A wiping disc on a window cleaning robot hangs from this part, which turns it at up to 70 rpm with peaks of 2 N m. Heights run from the end of the gear case's tube, positive into the case. An 8 mm bush, pressed into the tube, spans -8 to 0, with a shim of 14 mm outside diameter and 0.5 mm thickness lying on its end. A second such shim lies between the bush's lower end and the disc's hub. A 6 mm plastic bush, which closes by about 0.06 mm when pressed in, spans 13.2 to 19.2 mm. The gear sits between them and pushes sideways with 89 N at 3 mm. The socket in the disc's hub runs from -20 to -8.5 mm, and an M3 screw clamps the hub from below. Pulling a cloth off loads the disc by 40 N away from the case. The lower end gets damp; 120,000 are needed a year.

The part must turn gear and disc, and must not be pulled out with the cloth. Stainless 303 resists damp and cuts freely, so it is turned from bar and then milled.

A 10 mm collar sits over the shim with 0.2 mm of end play. A 40 N pull therefore goes through the shim into the case, not into the bush's press fit. A shallow relief under the collar lets the shim lie flat.

The lower journal is 7.96 mm. The upper one is 5.85 mm, which leaves about 0.09 mm after the plastic bush has closed. Flats carry the torque without keys: 6.2 mm across on the collar for the gear, starting at a shoulder that sets its height, and 5 mm across at the lower end for the disc. Shear there is about 2,000 / (0.23 x 7.96 x 5²) = 44 MPa, and the M3 hole in the middle raises it by perhaps 15%, still well within the steel's strength. The thread is 8 mm deep.

The model, in build123d:

```python
"""Output shaft. Its collar lies between the two bushes, over a shim that spans the case's tube: a pull on the disc goes into the case, past the pressed bush.
The tube's inner end, from which the brief's heights run, lies at z = 30."""

from build123d import *

DRAFT = 1.0
CASE_TOP = 44.2
TUBE_Z0 = 24
TUBE_Z1 = 30
BUSH_T = 2
SHIM_T = 0.5
TOP_BUSH_T = 1
SHAFT_D, SHAFT_FLATS, SHAFT_Z0, SHAFT_Z1, SHAFT_CHAMFER, SHAFT_TAPPED, SHAFT_DRILLED = 7.96, 5, 10, 48, 0.3, 8, 10.5
COLLAR_D = 10
COLLAR_FLATS = 6.2
JOURNAL_D = 5.85
END_PLAY = 0.2
COLLAR_Z, GEAR_SEAT_Z, JOURNAL_Z = TUBE_Z1 + SHIM_T + END_PLAY, 31.4, CASE_TOP - TOP_BUSH_T - 2 * END_PLAY
RELIEF_W, RELIEF_DEPTH = 2, 0.2  # under the collar, so that its shim lies flat
HUB_Z1 = TUBE_Z0 - BUSH_T - SHIM_T  # the disc's hub bears on the second shim, under the lower bush
FLATS_Z = HUB_Z1 + 0.3  # where the disc's flats end, clear of its hub


def prism(outline, z0, z1, taper=DRAFT):
    """An outline raised from z0 to z1, up or down; it narrows by the taper on its way."""
    way = Vector(0, 0, z1 - z0)
    solids = [Solid.extrude(Pos(0, 0, z0) * face, way) for face in outline.faces()]
    if taper:
        root = Plane((0, 0, z0), z_dir=way)
        solids = [s.draft([f for f in s.faces() if f.bounding_box().size.Z > 0.01], root, taper) for s in solids]
    return Part(solids)


def block(x0, x1, y0, y1, z0, z1, taper=0):
    return prism(Pos((x0 + x1) / 2, (y0 + y1) / 2) * Face.make_rect(abs(x1 - x0), abs(y1 - y0)), z0, z1, taper)


def rounded(profile):
    """A closed outline through these corners; a third figure is a corner's radius."""
    with BuildSketch() as outline:
        Polygon(*[corner[:2] for corner in profile], align=None)
        for x, y, r in (corner for corner in profile if len(corner) == 3):
            fillet(outline.vertices().sort_by_distance((x, y))[0], r)
    return outline.sketch


def turned(profile, arc=360):
    """A closed (radius, height) profile revolved about z."""
    with BuildPart() as part:
        with BuildSketch(Plane.XZ):
            add(rounded(profile))
        revolve(axis=Axis.Z, revolution_arc=arc)
    return part.part


def both(shape):
    return [shape, shape.mirror(Plane.YZ)]


low, collar, top, c = SHAFT_D / 2, COLLAR_D / 2, JOURNAL_D / 2, SHAFT_CHAMFER
relief = [(low, COLLAR_Z - RELIEF_W), (low - RELIEF_DEPTH, COLLAR_Z - RELIEF_W), (low - RELIEF_DEPTH, COLLAR_Z)]
with BuildPart() as shaft:
    add(turned([(0, SHAFT_Z0), (low - c, SHAFT_Z0), (low, SHAFT_Z0 + c), *relief, (collar, COLLAR_Z), (collar, JOURNAL_Z - c), (collar - c, JOURNAL_Z), (top, JOURNAL_Z),
                (top, SHAFT_Z1 - c), (top - c, SHAFT_Z1), (0, SHAFT_Z1)]))
    for across, z0, z1 in ((SHAFT_FLATS, SHAFT_Z0, FLATS_Z), (COLLAR_FLATS, GEAR_SEAT_Z, JOURNAL_Z)):  # flats for the disc and the gear
        add(both(block(across / 2, collar + 1, -collar, collar, z0, z1)), mode=Mode.SUBTRACT)
    add(Pos(0, 0, SHAFT_Z0) * turned([(0, 0), (1.5, 0), (1.5, SHAFT_TAPPED), (1.25, SHAFT_TAPPED), (1.25, SHAFT_DRILLED), (0, SHAFT_DRILLED + 0.75)]), mode=Mode.SUBTRACT)  # M3

result = shaft.part
```
